- Two of these join a thin upright feeler blade to its hinge pin, one high and one low. Twelve a year.
- Datum: the pin's axis, and the blade's mid-plane, which passes through it.
- Pin: 6.98 mm, with a 2 mm cross hole square to the blade, at the middle of this part's length. An encoder on the pin reads the blade, so nothing may slip.
- Length available along the pin: 26 mm, between the springs and a loose collar.
- Blade: 1.5 mm thick, starting 10 mm from the axis. Two 3.4 mm holes lie 15 mm from the axis, 4.25 mm above and below this part's middle. M3 × 6 screws enter from the front.
- Stop: at the end of the rearward swing, a 4 mm dowel meets the part's back, 11.2 mm out from the axis and 5.5 mm behind the mid-plane. It overlaps the outer 3 mm of length and presses with 200 N.
- Wet leaves, dust.

The section is the same over the whole length, so it can be milled standing from 6061-T6, with the bore reamed in the same set-up. That keeps the blade's seat parallel to the pin.

An 11 mm barrel round a 7 mm bore leaves 2 mm of wall. From it a leaf runs out to 20 mm. Its front face lies 0.75 mm behind the axis, so the 1.5 mm blade is centred on the pin. Its back is flat, 5.5 mm behind the mid-plane, where the dowel lands; the 200 N goes through solid metal beside the blade.

The leaf is 4.75 mm thick. M3 × 6 screws through the blade use 4.5 mm of it and do not stick out.

In the corner between barrel and leaf the cutter leaves a 5.5 mm radius. It runs out 9.9 mm from the axis, just before the blade begins, so the blade lies flat. A 2 mm cross hole takes a spring pin, which removes play between blade and encoder.

The part in CadQuery (millimetres):

```python
"""Knuckle."""

import math

import cadquery as cq

PADDLE_H = 78
PADDLE_T = 1.5
NOTCH_H = 26
PADDLE_SCREWS = [(15, s * z) for s in (-1, 1) for z in (21.75, 30.25)]
KNUCKLE_D, LEAF_END, KNUCKLE_BLEND = 11, 20, 5.5
KNUCKLE_L = (PADDLE_H - NOTCH_H) / 2
KNUCKLE_Z = (PADDLE_H + NOTCH_H) / 4
ARBOR_D = 7
CROSS_PIN = 2

r = KNUCKLE_D / 2

# centre of the cutter's radius, tangent to the leaf and to the barrel
blend_y = PADDLE_T / 2 - KNUCKLE_BLEND
blend_x = math.sqrt((r + KNUCKLE_BLEND) ** 2 - blend_y**2)
k = r / (r + KNUCKLE_BLEND)

knuckle = (
    cq.Workplane("XY")
    .circle(ARBOR_D / 2)
    .moveTo(0, r)
    .lineTo(LEAF_END, r)
    .lineTo(LEAF_END, PADDLE_T / 2)
    .lineTo(blend_x, PADDLE_T / 2)
    .tangentArcPoint((k * blend_x, k * blend_y), relative=False)
    .threePointArc((-r, 0), (0, r))
    .close()
    .extrude(KNUCKLE_L / 2, both=True)
)

screws = (
    cq.Workplane("ZX")
    .pushPoints([(z - KNUCKLE_Z, x) for x, z in PADDLE_SCREWS if z > 0])
    .circle(3 / 2)
    .extrude(r)
)
cross_pin = cq.Workplane("ZX").circle(CROSS_PIN / 2).extrude(r, both=True)

result = knuckle.cut(screws).cut(cross_pin)
```
